A coil spring on the robot's back ends in an eye, 40 mm across and 16 wide, that nods on a 20 mm pin. Nothing yet stops the eye from walking off the pin's free end. That's the job here.

The pin's end face stands 0.2 mm beyond the eye and has an M8 thread, 18 deep, in its middle. The eye must stay free to turn. The spring pushes with up to 1.9 kN square to the pin. If the eye sits 2° askew, that leaves 1,900 × sin 2° = 66 N along it. Further in on the same pin sits the eye of a gas spring, with a loose spacer between the two eyes, and this part must keep all of them on. The gas spring pulls with 7 kN, so at 2° it adds 7,000 × sin 2° = 244 N, which makes about 310 N in all.

People brush past this spot, so nothing should catch a sleeve. It comes off whenever the spring does. Quantity: 30 a year, indoors.

A disc on the pin's end is enough for 310 N, so I turn it from 6061 bar and part it off. It seats on the pin's end face, not on the eye, and the 0.2 mm that the pin stands out stays as the eye's running clearance.

It is 40 mm across, the same as the eye, and covers it for (40 − 20) / 2 = 10 mm all round the pin. One M8 countersunk screw holds it. The head sinks in flush, and the outer edge has a 2 mm chamfer, so nothing catches on the outer face. Behind the rim there's nothing to hook on either, since it ends level with the eye. A disc of 64 mm would stand (64 − 40) / 2 = 12 mm out beyond the eye, and a sleeve could hook there.

The disc is 12 mm thick. The head takes about 5 mm, and some 7 mm of metal stay under it. An M8 × 25 then has 13 mm in the pin.

The part in OpenSCAD (millimetres):

```openscad
// Anchor cap.

$fn = 96;

M = 8;
CLEARANCE = 9;
LEAD_IN = 0.5;

d = 40;
height = 12;
chamfer = 2;
eps = 0.01;

module bore(d, depth) {
    translate([0, 0, -depth - eps])
        cylinder(d = d, h = depth + 2 * eps);
}

// For an ISO 10642 head.
module countersunk(m, depth) {
    bore(CLEARANCE, depth);
    translate([0, 0, -1.12 * m])
        cylinder(r1 = 0, r2 = 1.12 * m + eps, h = 1.12 * m + eps);
}

difference() {
    // as wide as the eye, so that no sleeve hooks behind the rim
    rotate_extrude()
        polygon([
            [0, 0],
            [d / 2 - LEAD_IN, 0],
            [d / 2, LEAD_IN],
            [d / 2, height - chamfer],
            [d / 2 - chamfer, height],
            [0, height]
        ]);
    translate([0, 0, height])
        countersunk(M, height);
}
```
